An 18 kg motor starter, in a box 300 mm wide, 360 mm high and 150 mm deep, has to be carried on the side of a granulator's steel stand. Taking the box's centre as datum, its 3 mm back flange is 300 x 410 mm with four 9 mm holes at 120 mm to each side and 192 mm up and down; the stand offers one flat beam face, from 105 mm below to 25 mm above, while a leg stands 165 mm to one side and, from 110 mm above the datum upward, a chamber wall lies only 2.7 mm behind the beam's face. The machine vibrates and the air is dusty; 25 are needed a year.

The box's screws lie well above and below the beam, so something flat must reach out to them. I use one S235 plate, 300 x 410 x 9.5 mm, the same outline as the flange, which leaves 15 mm to the leg.

With 2.7 mm behind the upper two holes there is no room for nuts or screw ends. The four holes are therefore tapped M8 in the plate itself. An M8 x 12 screw passes the 3 mm flange and fills 9 mm of thread, so it ends half a millimetre short of the back.

The plate is cut from sheet stock and welded to the beam, then drilled and tapped, so that welding cannot pull the pattern out of place. It is painted with the stand. The load is slight: 18 kg about 85 mm out gives 15 N m.

The model, in OpenSCAD:

```openscad
// Starter plate.

$fn = 96;

T10 = 9.53;
STARTER = [300, 360, 150];
STARTER_SCREWS = [for (y = [-120, 120], z = [-192, 192]) [y, z]];

w = STARTER[0] / 2;
h = STARTER[1] / 2 + 25;
eps = 0.01;

difference() {
    translate([-w, -h, 0])
        cube([2 * w, 2 * h, T10]);

    for (p = STARTER_SCREWS)
        translate([p[0], p[1], -eps])
            cylinder(d = 8, h = T10 + 2 * eps);
}
```
